Two drawers per chest share this floor, which makes 600 a year. It carries 15 kg of linen or paper, and I don't want more than 2 mm of sag.

The box is 810 mm wide between its sides and 410 mm deep from the front to the drawer back. The sides and the front have a groove 6 mm deep and 6.2 mm high. The grooves in the sides are open at the rear. The drawer back is 15 mm thick and stops level with the top of those grooves. It has pilots for 3 x 20 screws in the middle of its lower edge, at x = ±100 and ±300 from the centre. The floor goes in last, from behind, while the box's glue is still wet, and it has to pull the box square. Room humidity varies through the year.

A sheet that squares the box must be rigid in its plane and must not move with the seasons, so it is plywood, 6 mm to suit the grooves. Apart from its screw holes, sawing it from sheet is the only shaping.

It measures 821 x 430.5 mm. That puts 5.5 mm in each groove with 0.5 mm to spare, and carries it under the whole thickness of the drawer back.

With 15 kg spread over it and support on all four edges, it spans about 420 mm the short way. At a stiffness of 6 GPa it sags about 1.3 mm.

Four countersunk holes, 7.5 mm from the rear edge, take the screws into the drawer back. The heads sit flush underneath, clear of whatever lies below the drawer.

The part in CadQuery (millimetres):

```python
"""Drawer bottom."""

import cadquery as cq

END_PLAY = 0.5
PLY = 6
SMALL = (3, 20)
SCREW_PLAY = 0.4
INSIDE_W, INSIDE_L, WALL = 810, 410, 15
BOTTOM_GROOVE = 6
BOTTOM_SCREW_X = (-300, -100, 100, 300)
BOTTOM_W, BOTTOM_L = INSIDE_W + 2 * (BOTTOM_GROOVE - END_PLAY), INSIDE_L + WALL + BOTTOM_GROOVE - END_PLAY

bottom = (
    cq.Workplane("XY", origin=(0, -BOTTOM_L, 0))
    .box(BOTTOM_W, BOTTOM_L, PLY, centered=(True, False, False))
    .faces("<Z")
    .workplane(origin=(0, -WALL / 2, 0))
    .pushPoints([(x, 0) for x in BOTTOM_SCREW_X])
    .cskHole(SMALL[0] + SCREW_PLAY, 2 * SMALL[0], 90)
)

result = bottom
```
